- Fixes a sheet disc square on a 4 mm shaft, so that a child can set it anywhere along the shaft and lock it. The disc is a toy robot's face, or the guard of its sword.
- Datum: the disc's upper face, on the shaft axis.
- The disc is 0.8 mm thick and 35 mm across, with a 6.3 mm centre hole. The joint to it is made at the factory and must never come apart.
- Bolts with heads 2 mm high can stand on the disc, 12.7 mm from the axis.
- The lock is an M4 × 6 screw with a 7 mm head, driven from the side over the disc. A toy screwdriver draws up to 500 N.
- The shaft runs 16 mm beyond the disc.
- The robot may be lifted by its face: 3 N along the shaft.
- Yearly need: 100,000, two per robot.

A threaded collar that is also riveted to a sheet calls for a tough, ductile metal, so it is turned from S235 bar. It is then cross-drilled, tapped and nickel plated.

Below the collar, a 6 mm spigot passes through the disc's 6.3 mm hole. Its end is peened to 7.2 mm, wider than the hole, which holds the disc for good without weld or glue.

The collar is 9 mm across with a 4.1 mm bore, so the M4 thread has about 2.4 mm of wall, over three turns. It is tapped right across, and the screw can go in from either side.

The screw's axis is 8.5 mm above the disc. Its head then stays 5 mm above the sheet, clear of the 2 mm bolt heads, and the screwdriver has room. At 12 mm long, the collar has 1.5 mm of metal above the thread and fits the 16 mm of shaft. The screw presses the shaft against the far side of the bore, so the shaft is gripped on two sides. At 0.15 friction, that holds 2 × 500 × 0.15 = 150 N against 3 N.

CAD program (build123d, mm):

```python
"""Boss. Stands on its disc at z = 0; the spigot below is peened over the disc. Tapped M4 right across."""

from build123d import *

SHEET = 0.8
BOSS_D, BOSS, BOSS_BORE, BOSS_SCREW, BOSS_CHAMFER = 9, 12, 4.1, 8.5, 0.4
SPIGOT_D, PEEN_D, PEEN = 6, 7.2, 0.5  # what holds a boss in its disc
THREAD = 4
STANDING = (Align.CENTER, Align.CENTER, Align.MIN)
HANGING = (Align.CENTER, Align.CENTER, Align.MAX)

with BuildPart() as boss:
    Cylinder(BOSS_D / 2, BOSS, align=STANDING)
    chamfer(boss.edges().sort_by(Axis.Z)[-1], BOSS_CHAMFER)
    Cylinder(SPIGOT_D / 2, SHEET, align=HANGING)
    with Locations((0, 0, -SHEET)):
        Cylinder(PEEN_D / 2, PEEN, align=HANGING)
    Hole(BOSS_BORE / 2)
    with Locations(Plane.YZ), Locations((0, BOSS_SCREW)):
        Hole(THREAD / 2)

result = boss.part
```
